A hollow reducer in a robot's forearm drive is turned by a gear on its fast shaft. Cables pass through the middle, and the gear's grease must not reach them.

Lengths run backward from the end face of the reducer's input flange.
- Flange: 34 mm outside, standing 6 mm out of the reducer's body, with a 21 mm bore and six M3 threads on a 27.5 mm circle.
- Pinion: 40 teeth, module 1, 20°, at 50 mm centres, its teeth from -3.5 to 4.5 mm.
- The housing's floor lies at 5.5 mm. A lip seal for a 40 mm track sits in it, its lip at about 7 mm.
- A fixed cable sleeve, 19.5 mm outside, passes through.
- 2.9 N m peak, 2,830 rpm.
- Yearly need: 200.

This is a gear and a seal track in one piece. The centres call for 60 teeth, 8 mm wide like the pinion's.

A 3.5 mm recess in the front slips over the 34 mm flange and centres the wheel. That leaves a 4.5 mm web for the screws, and the wheel's front stays 2.5 mm off the reducer.

At the back a ring, 40 mm outside and 5 mm long, reaches into the seal to 9.5 mm, past its lip. Inside it is 35 mm wide, so the six M3 heads sit within it and add no length. The web's bore is 21 mm and clears the cable sleeve by 0.75 mm.

The lip rubs at π x 0.04 x 2,830 / 60 = 5.9 m/s. The track therefore has to be hard and smooth: the wheel is 16MnCr5, turned, hobbed and case hardened, with track and seat ground.

CAD program (FreeCAD, mm):

```python
"""Roll wheel. z = 0 is the back of its web and teeth, 4.5 mm behind the end face of the reducer's flange; z runs forward, toward the reducer."""

import math
import FreeCAD as App
import Part
from FreeCAD import Vector

LEAD = 0.5  # lead-in chamfer
BACKLASH = 0.1
CLEAR = {3: 3.4, 4: 4.5, 5: 5.5, 6: 6.6, 8: 9, 10: 11, 12: 13.5}

ROLL_GEAR_SEAL = (40, 50, 5)
SHF_INPUT = (34, 31.5)
SHF_BORE = 21
ROLL_MODULE = 1
ROLL_WHEEL = 60
ROLL_WHEEL_W, ROLL_WHEEL_WEB, ROLL_WHEEL_HUB = 8, 4.5, 5


def ring(pcd, count, z=0):
    """Points on a bolt circle."""
    angles = [2 * math.pi * k / count for k in range(count)]
    return [Vector(pcd / 2 * math.cos(a), pcd / 2 * math.sin(a), z) for a in angles]


def spun(profile):
    """A round piece, from the corners (radius, z) of its half section."""
    points = [Vector(r, 0, z) for r, z in profile]
    face = Part.Face(Part.makePolygon(points + points[:1]))
    return face.revolve(Vector(0, 0, 0), Vector(0, 0, 1), 360)


def teeth(module, count):
    """The outline of a 20 degree involute gear, with a tooth on +x."""
    pitch = module * count / 2
    base, tip, root = pitch * math.cos(math.radians(20)), pitch + module, pitch - 1.25 * module
    middle = (root + tip) / 2

    def involute(r):
        angle = math.acos(min(base / r, 1))
        return math.tan(angle) - angle

    def flank(r, k, side):
        angle = 2 * math.pi * k / count + side * ((math.pi * module - 2 * BACKLASH) / (4 * pitch) + involute(pitch) - involute(r))
        return Vector(r * math.cos(angle), r * math.sin(angle), 0)

    edges = []
    for k in range(count):
        edges.append(Part.Arc(flank(root, k, -1), flank(middle, k, -1), flank(tip, k, -1)).toShape())
        edges.append(Part.Arc(flank(tip, k, -1), flank(tip, k, 0), flank(tip, k, 1)).toShape())
        edges.append(Part.Arc(flank(tip, k, 1), flank(middle, k, 1), flank(root, k, 1)).toShape())
        edges.append(Part.Arc(flank(root, k, 1), flank(root, k + 0.5, 0), flank(root, k + 1, -1)).toShape())
    return Part.Face(Part.Wire(edges))


bore, pilot, hub = SHF_BORE / 2, SHF_INPUT[0] / 2, ROLL_GEAR_SEAL[0] / 2

wheel = teeth(ROLL_MODULE, ROLL_WHEEL).extrude(Vector(0, 0, ROLL_WHEEL_W))

# The bore, and the pilot with its lead-in
wheel = wheel.cut(spun([
    (0, -1),
    (bore, -1),
    (bore, ROLL_WHEEL_WEB),
    (pilot, ROLL_WHEEL_WEB),
    (pilot, ROLL_WHEEL_W - LEAD),
    (pilot + LEAD + 1, ROLL_WHEEL_W + 1),
    (0, ROLL_WHEEL_W + 1),
]))

# The hub at its back runs in the seal between the gears' grease and the cable way.
wheel = wheel.fuse(spun([
    (pilot + 0.5, -ROLL_WHEEL_HUB),
    (hub - 1, -ROLL_WHEEL_HUB),
    (hub, -ROLL_WHEEL_HUB + 1),
    (hub, 0),
    (pilot + 0.5, 0),
])).removeSplitter()

# The clearance holes of the M3 screws
holes = [Part.makeCylinder(CLEAR[3] / 2, ROLL_WHEEL_WEB + 1, point) for point in ring(27.5, 6, -0.5)]
wheel = wheel.cut(holes)

result = wheel
Part.show(result)
```
